We need an eye by which crews drag a dead 1,350 kg amphibious robot out of the water. Each machine has six, so 300 a year.

Four stand on upright hull faces 165 mm high, and two on an upright plate 155 mm high. Behind the four is stiff backing; the plate is 10 mm thick. The crews' shackles have 16 mm pins, and their eyes measure 38 mm across; these must swing clear of the face.

Crews use a bridle on two eyes. Each then takes up to 8 kN, outward from the face, up to 20 degrees to either side. The eyes get wet, muddy and knocked against kerbs.

An 8 kN pull with some sideways lead asks for a short, broad-rooted lug. I cut it from 8 mm S235 by laser, ready to weld on edge to the hull.

- Hole: 18 mm, so a muddy 16 mm pin still goes in.
- Eye: 22 mm radius. The section beside the hole is (44 − 18) × 8 = 208 mm², so 8 kN gives 38 MPa.
- Reach: the hole stands 35 mm from the root. A 38 mm shackle eye clears the face by 16 mm, and the lever stays short.
- Root: 85 mm long. At 20 degrees the side pull is 2.7 kN; on 35 mm it bends the root with 96 N m, or about 106 MPa. S235 yields at 235.

Straight flanks run tangent from the root to the eye, so there is no notch. The root reaches 30 mm to one side of the hole and 55 to the other.

The model, in CadQuery:

```python
"""Tow lug."""

from math import atan2, cos, sin, sqrt
import cadquery as cq

LUG_T = 8


def ear(first, second, r, hole, t):
    """A lug round the origin: from its two root corners, counter-clockwise, tangent to an eye."""
    touch = []
    for (x, y), hand in ((second, 1), (first, -1)):
        angle = atan2(y, x) + hand * atan2(sqrt(x * x + y * y - r * r), r)
        touch.append((r * cos(angle), r * sin(angle)))
    return (
        cq.Workplane("XY")
        .moveTo(*first)
        .lineTo(*second)
        .lineTo(*touch[0])
        .threePointArc((0, r), touch[1])
        .close()
        .moveTo(0, 0)
        .circle(hole / 2)
        .extrude(t)
    )


result = ear((-30, -35), (55, -35), 22, 18, LUG_T)
```
